Pairs of small air bearings guide a square, anodised ram that slides up and down in a measuring machine.

- The ram's face is flat over 117 mm; two bearings sit side by side on it, 35 mm either side of its middle.
- Each is pressed on with 225 N and floats on about 10 µm of air at 6 bar.
- It must tilt freely on a 10 mm steel ball, whose centre is 16.5 mm from the ram.
- The part that holds the ball's stud stands 23 mm from the ram. Two 4 mm shoulder screws with M3 threads come through it, 18 mm either side of the ball, and keep the bearing from falling or turning.
- Air arrives by a 4 mm hose with an M5 fitting, from the side. Two bought jets meter it: 0.25 mm orifices in brass mounts, 2 mm across and 2 mm long, glued into the bearing.
- The bearing must not hum, and must survive contact when air fails.
- 120 a year.

Two bearings share 117 mm of flat face, 35 mm from its middle, so a round pad can be 45 mm across and stay 1 mm inside the edge. At 225 N that makes 0.14 MPa, a quarter of the supply.

- **Process:** turned from 6061, hard anodised against contact, then lapped flat, as the coat alone isn't flat enough for a 10 µm film.
- **Air:** one drilling from the M5 port feeds two 2 mm holes for jets. They open into a ring groove 28 mm across, which spreads the air.
- **Groove:** 1 mm wide but only 0.01 mm deep. A larger pocket would store air and let the pad hammer. Lapping would take so shallow a groove off again, so it is engraved by laser afterwards, into the coat.
- **Back:** 15 mm thick, with a 90° seat that leaves the ball's centre 1.5 mm proud, and a small grease hole beneath.
- **Keepers:** two M3 threads, 8 mm deep, at right angles to the air drilling so that they miss it.

The model, in FreeCAD:

```python
"""Ram pad."""

import math
import FreeCAD as App
import Part
from FreeCAD import Vector

UP = Vector(0, 0, 1)
DOWN = Vector(0, 0, -1)
FRONT = Vector(0, -1, 0)
BOTH = (-1, 1)
PITCH = {3: 0.5}
CORE = {3: 2.5, 5: 4.2}
DRILL_POINT = 118
JET_D = 2
AIR_GROOVE = 28
AIR_GROOVE_W = 1
AIR_GROOVE_D = 0.01
PORT_Z, PAD_THREADS = 5.5, {5: 7}
BALL_D = 10
BALL_RISE = 1.5
KEEPER_X = 18


def tan(degrees):
    return math.tan(math.radians(degrees))


def drill(part, points, way, d, depth, pointed=False):
    """The part with holes from the points along the way."""
    for p in points:
        part = part.cut(Part.makeCylinder(d / 2, depth, p, way))
        if pointed:
            part = part.cut(Part.makeCone(d / 2, 0, d / 2 / tan(DRILL_POINT / 2), p + way * depth, way))
    return part


def tap(part, points, way, d, depth):
    """Blind threads, drilled three pitches deeper."""
    part = drill(part, points, way, CORE[d], depth + 3 * PITCH[d], pointed=True)
    return drill(part, points, way, d, depth)


def ball_seat(rise):
    """The mouth of a 90 degree seat that holds the ball's centre so far above its face."""
    return 2 * (BALL_D / math.sqrt(2) - rise)


def air_grooves():
    """They spread the jets' air over the pad's face: a ring."""
    outer = Part.makeCylinder((AIR_GROOVE + AIR_GROOVE_W) / 2, AIR_GROOVE_D)
    inner = Part.makeCylinder((AIR_GROOVE - AIR_GROOVE_W) / 2, AIR_GROOVE_D)
    return outer.cut(inner)


width, thickness = 45, 15
half = width / 2
top = Vector(0, 0, thickness)

pad = Part.makeCylinder(half, thickness)
pad = pad.cut(air_grooves())

seat_d = ball_seat(BALL_RISE)
pad = pad.cut(Part.makeCone(seat_d / 2, 0, seat_d / 2, top, DOWN))
pad = drill(pad, [top], DOWN, 4, 4.5, pointed=True)  # holds the grease of the seat, which is coined with a ball

# The port that feeds the jets, drilled from clear of the round side
clear = 1
mouth = Vector(0, half + clear, PORT_Z)
depth = half + AIR_GROOVE / 2 + JET_D
pad = drill(pad, [mouth], FRONT, CORE[5], depth + clear, pointed=True)
pad = drill(pad, [mouth], FRONT, 5, PAD_THREADS[5] + clear)

jets = [Vector(0, s * AIR_GROOVE / 2, 0) for s in BOTH]
pad = drill(pad, jets, UP, JET_D, PORT_Z)

pad = tap(pad, [Vector(s * KEEPER_X, 0, thickness) for s in BOTH], DOWN, 3, 8)

result = pad
Part.show(result)
```
